A robot's wire feeder has a frame at welding voltage, bolted flat to an earthed steel bracket, and this part separates the two; 1,500 are needed a year. From the wire's line, x forward and z up in mm, the frame's back spans x −56 to 96 and z −42 to 34, stepping down to 24 beyond x 52, while the bracket's outline runs through (42, −68), (−66, −37), (−28, 37), (75, 14), (86, −44) and (161, −80). Two insulating bushes, 9.9 mm across, pass at (−46, −30) and (72, −31), a 10 mm motor shaft turns at (0, −15), and the surface path between live and earthed metal must be 5 mm inside the covered holes and 8 mm round open edges, where metal dust settles.

The part is squeezed between two flat faces, so it is a flat plate. Acetal insulates, takes up hardly any water and cuts cleanly by laser, which needs no tool for this odd outline.

The thickness of 6 mm alone gives the path inside the covered holes. Round the edges the plate stands beyond the frame by 16 mm at the rear, 11 mm below and 8 mm over its highest edge. Below, where the bracket runs on behind, the path is 11 + 6 = 17 mm. In front the plate ends flush with the frame. The shortest open path is there, at the lower corner: about 10 mm diagonally across the edge to the bracket.

The bush holes are 10.2 mm, a close fit that locates the plate. The shaft's hole is 16 mm and leaves 3 mm all round. Corners are rounded 6 to 16 mm.

The model, in CadQuery:

```python
"""Feeder insulator, drawn lying flat: y here is the brief's z, and z runs from the bracket's face at 0 to the frame's back."""

import cadquery as cq

INSULATOR_T = 6
ROLL_D = 30
ROLL_AT = (0, -ROLL_D / 2)
FRAME_SCREWS = [(-46, -30), (72, -31)]
INSULATOR_PLATE = [(-72, -53, 6), (96, -53, 6), (96, 27, 6), (40, 42, 12), (-72, 42, 16)]
BUSH_HOLE = 10.2

plate = (
    cq.Workplane("XY")
    .polyline([(x, y) for x, y, radius in INSULATOR_PLATE])
    .close()
    .extrude(INSULATOR_T)
)
for x, y, radius in INSULATOR_PLATE:
    corner = cq.selectors.NearestToPointSelector((x, y, INSULATOR_T / 2))
    plate = plate.edges("|Z").edges(corner).fillet(radius)

plate = (
    plate.faces(">Z")
    .workplane(origin=(0, 0, 0))
    .pushPoints(FRAME_SCREWS)
    .hole(BUSH_HOLE)
    .faces(">Z")
    .workplane(origin=(0, 0, 0))
    .pushPoints([ROLL_AT])
    .hole(16)
)

result = plate
```
